A removable cover closes the cabin of a small uncrewed aircraft and carries on the fuselage's outer form. Measure forward from the main frame's front face, where the cover begins; the nose begins at 481.5 mm. The cover stands on a sill that falls forward by 14°. At 0, 128, 248 and 458 mm the outer surface is 135, 132, 119 and 67 mm from the centreline at the sill, and rises 134, 149, 140 and 57 mm above it. The sides close in steadily upward from the sill. A separate frame in the rim and a bow at the rear will be fitted inside, and they take the fastenings. Suction reaches about 50 N at 30 m/s. The cover is lifted off by hand at every battery change, outdoors. Three are needed a year.

The cover has to be light, smooth and true to the fuselage's lines, while frame and bow take the concentrated loads. That suits one thin skin. I vacuum-form it from 2 mm ABS sheet over a plug, which is a cheap tool for three a year, and rout off the flange along the sill.

The sides only close in above the sill, so the skin lifts off its plug without a split tool. Stretching thins the sheet to about 1.4 mm, and I take that as the wall for everything bonded inside.

Both ends stay open, since the main frame and the nose close them. The skin stops 1.5 mm short of each, so it can be lowered between them without rubbing, cool or hot. Black sheet needs no paint, but in full sun it reaches about 70 °C. From 20 °C its length then grows by 478.5 × 0.00009 × 50 = 2.2 mm. Two gaps of 0.6 mm would give only 1.2 mm, and the cover could bind between main frame and nose; two of 1.5 mm give 3 mm, which leaves 0.8 mm in the sun. I ask the designer of frame and bow to set the bow's rear face flush with the skin's rear edge, 1.5 mm ahead of the main frame, and to keep the frame's rim behind the skin's front edge, so that neither takes up this room.

The part in CadQuery (millimetres):

```python
"""Canopy. One vacuum-formed skin, with the sill as its x-y plane and x forward.
The origin is on the centreline in the middle of the main frame's thickness, 1.5 mm behind its front face.
In the fuselage's stations below, that front face is at x = 121.5."""

import math
import cadquery as cq

FUSELAGE = [(-565, 33, 277, 347, 312), (-500, 47, 255, 363, 308), (-400, 70, 218, 386, 300), (-300, 92, 178, 406, 290), (-200, 112, 146, 423, 281),
            (-100, 127, 125, 437, 273), (0, 136, 113, 446, 266), (120, 139, 106, 449, 258), (250, 134, 104, 432, 243), (370, 120, 104, 393, 222),
            (450, 105, 105, 349, 204), (520, 88, 108, 302, 189), (580, 69, 113, 257, 176), (625, 52, 121, 220, 168)]
FULLNESS = (2.2, 2.5)  # of the sections, above and below the widest line
TAIL_X = FUSELAGE[0][0]
NOSE_X = 603
MAIN_X = 120
SILL_Z, SILL_FALL = 315, 14  # at the main frame; degrees
PLY = 3
CANOPY_GAP = 1.5  # at each end; in full sun the skin grows 2.2 longer
CANOPY_WALL = 1.4
CANOPY_X = (MAIN_X + PLY / 2 + CANOPY_GAP, NOSE_X - CANOPY_GAP)


def last_at(values, limit):
    """The index of the last of the rising values that is not above the limit."""
    return sum(v <= limit for v in values) - 1


def superellipse(x, half, z0, z1, mid):
    """The outline across the fuselage at x: an upper and a lower curve that meet on the widest line."""
    edges = []
    for high, power in zip((z1 - mid, z0 - mid), FULLNESS):
        turns = [k * math.pi / 400 for k in range(401)]
        fine = [cq.Vector(x, half * math.copysign(abs(math.cos(t)) ** (2 / power), math.cos(t)), mid + high * (math.sin(t) ** (2 / power) if 0 < k < 400 else 0)) for k, t in enumerate(turns)]
        run = [0]
        for a, b in zip(fine, fine[1:]):
            run.append(run[-1] + (b - a).Length)
        spots = [(last_at(run, run[-1] * k / 12), run[-1] * k / 12) for k in range(1, 12)]
        points = [fine[0], *(fine[i] + (fine[i + 1] - fine[i]) * ((s - run[i]) / (run[i + 1] - run[i])) for i, s in spots), fine[-1]]
        ways = [cq.Vector(0, 0, way * high).normalized() * (run[-1] / 12) for way in (1, -1)]
        edges.append(cq.Edge.makeSpline(points, tangents=ways, parameters=list(range(13)), scale=False))
    return cq.Wire.assembleEdges(edges)


def row_at(x, wall=0):
    """The fuselage's row at x, on curves that pass through the given rows and never overshoot them, or the row one wall inside it."""
    rates = [[(v - u) / (b[0] - a[0]) for u, v in zip(a, b)] for a, b in zip(FUSELAGE, FUSELAGE[1:])]
    slopes = [rates[0], *([2 * p * q / (p + q) if p * q > 0 else 0 for p, q in zip(a, b)] for a, b in zip(rates, rates[1:])), rates[-1]]
    k = min(max(last_at([r[0] for r in FUSELAGE], x), 0), len(rates) - 1)
    h = FUSELAGE[k + 1][0] - FUSELAGE[k][0]
    t, ends = (x - FUSELAGE[k][0]) / h, list(zip(FUSELAGE[k], FUSELAGE[k + 1], slopes[k], slopes[k + 1]))
    row = [(1 + 2 * t) * (1 - t) ** 2 * a + t * (1 - t) ** 2 * h * p + t * t * (3 - 2 * t) * b + t * t * (t - 1) * h * q for a, b, p, q in ends]
    lean = [math.hypot(1, 6 * t * (1 - t) * (b - a) / h + (1 - t) * (1 - 3 * t) * p + t * (3 * t - 2) * q) for a, b, p, q in ends]
    return (x, row[1] - wall * lean[1], row[2] + wall * lean[2], row[3] - wall * lean[3], row[4])


def hull(wall=0):
    """The fuselage from the firewall to just past the nose seam, or the room that lies one wall inside it."""
    x0, x1, count = TAIL_X - 5, FUSELAGE[-1][0], 30
    return cq.Workplane(obj=cq.Solid.makeLoft([superellipse(*row_at(x0 + (x1 - x0) * k / count, wall)) for k in range(count + 1)]))


def slab(x0, x1):
    """All that lies between two stations."""
    return cq.Workplane("YZ", origin=(x0, 0, 300)).rect(600, 600).extrude(x1 - x0)


FALL = math.radians(SILL_FALL)
SILL = cq.Plane((MAIN_X, 0, SILL_Z), xDir=(math.cos(FALL), 0, -math.sin(FALL)), normal=(math.sin(FALL), 0, math.cos(FALL)))


def laid_flat(body, plane=SILL):
    """The body as seen from the plane."""
    return cq.Workplane(obj=body.val().moved(cq.Location(plane).inverse))


def sill_section(x0, x1, lift=0):
    """The hull's section between two stations, lift above the sill, laid flat."""
    sheet = cq.Workplane(SILL).workplane(offset=lift).rect(2000, 600)
    section = cq.Face.makeFromWires(sheet.val()).intersect(hull().intersect(slab(x0, x1)).val())
    return laid_flat(cq.Workplane(obj=section.Faces()[0]), sheet.plane).val()


def canopy_trim():
    """The line along which the formed sheet's flange is cut off, laid flat."""
    return sill_section(CANOPY_X[0] - 50, CANOPY_X[1] + 15, lift=CANOPY_WALL)


result = (
    laid_flat(hull().intersect(slab(*CANOPY_X)))
    .intersect(cq.Workplane(obj=cq.Solid.extrudeLinear(canopy_trim(), cq.Vector(0, 0, 200))))
    .cut(laid_flat(hull(CANOPY_WALL)))
)
```
